A satellite receiver with a compass, 54 mm across and 40 g, stands on a thin mast beside a drone's plastic cover, and this part joins the mast to the cover's side without letting it turn. The datum is the point midway between two M3 screws that enter the side 11 mm to the left and right, level with each other; the mast is a tube of 6 mm diameter and 140 mm length with a 2 mm cross hole 10 mm above its lower end, for a pin 12 mm long that lies level and along the cover. The receiver's 2.5 mm lead comes down the mast and enters the cover 18 mm below the screws, the part must not disturb the compass, it is used in rain and spray, and 2,400 are needed a year.

Every feature except the holes runs upright, so one extruded section gives the whole shape. I saw it into 20 mm lengths and drill them in a jig. It is 6063, which extrudes cleanly and isn't magnetic, and it is anodised.

Against the cover lies a plate 30 mm wide and 4 thick, with two 3.4 mm holes. The mast stands 22 mm out in a nose 12 mm wide, as wide as the pin is long. Its 6.1 mm bore leaves almost 3 mm of wall at each side and holds the mast over the full 20 mm. The pin crosses at half height and fixes the compass's heading.

Between plate and nose the section narrows to 8 mm. The lead passes there and turns in under the cover. The nose also ends 5 mm short of the screws' axes, so a key reaches them past it.

CAD program (CadQuery, mm):

```python
"""Mast foot."""

import cadquery as cq

CLEAR = {3: 3.4, 4: 4.5, 5: 5.5}
MAST_SCREW_Y = 11
FOOT_W, FOOT_H, FOOT_T, FOOT_NOSE, MAST_OUT = 30, 20, 4, 12, 22
MAST_D = 6
MAST_PIN = (2, 12)


def mirrored(half):
    """A whole outline from the points of its right half."""
    return [*half, *((-x, y) for x, y in reversed(half))]


FOOT_SECTION = [(y, -x) for x, y in mirrored([(FOOT_W / 2, 0), (FOOT_W / 2, FOOT_T), (FOOT_NOSE / 2, FOOT_T), (FOOT_NOSE / 2 - 2, FOOT_T + 3), (FOOT_NOSE / 2 - 2, MAST_OUT - 7), (FOOT_NOSE / 2, MAST_OUT - 4), (FOOT_NOSE / 2, MAST_OUT + 3), (3, MAST_OUT + 7)])]

foot = (
    cq.Workplane("XY")
    .polyline(FOOT_SECTION)
    .close()
    .extrude(FOOT_H / 2, both=True)
    .faces(">Z")
    .workplane(origin=(MAST_OUT, 0, 0))
    .hole(MAST_D + 0.1)
    .faces(">Y")
    .workplane(origin=(MAST_OUT, 0, 0))
    .hole(MAST_PIN[0])
    .faces(">X")
    .workplane(origin=(0, 0, 0))
    .pushPoints([(-MAST_SCREW_Y, 0), (MAST_SCREW_Y, 0)])
    .hole(CLEAR[3])
)

result = foot
```
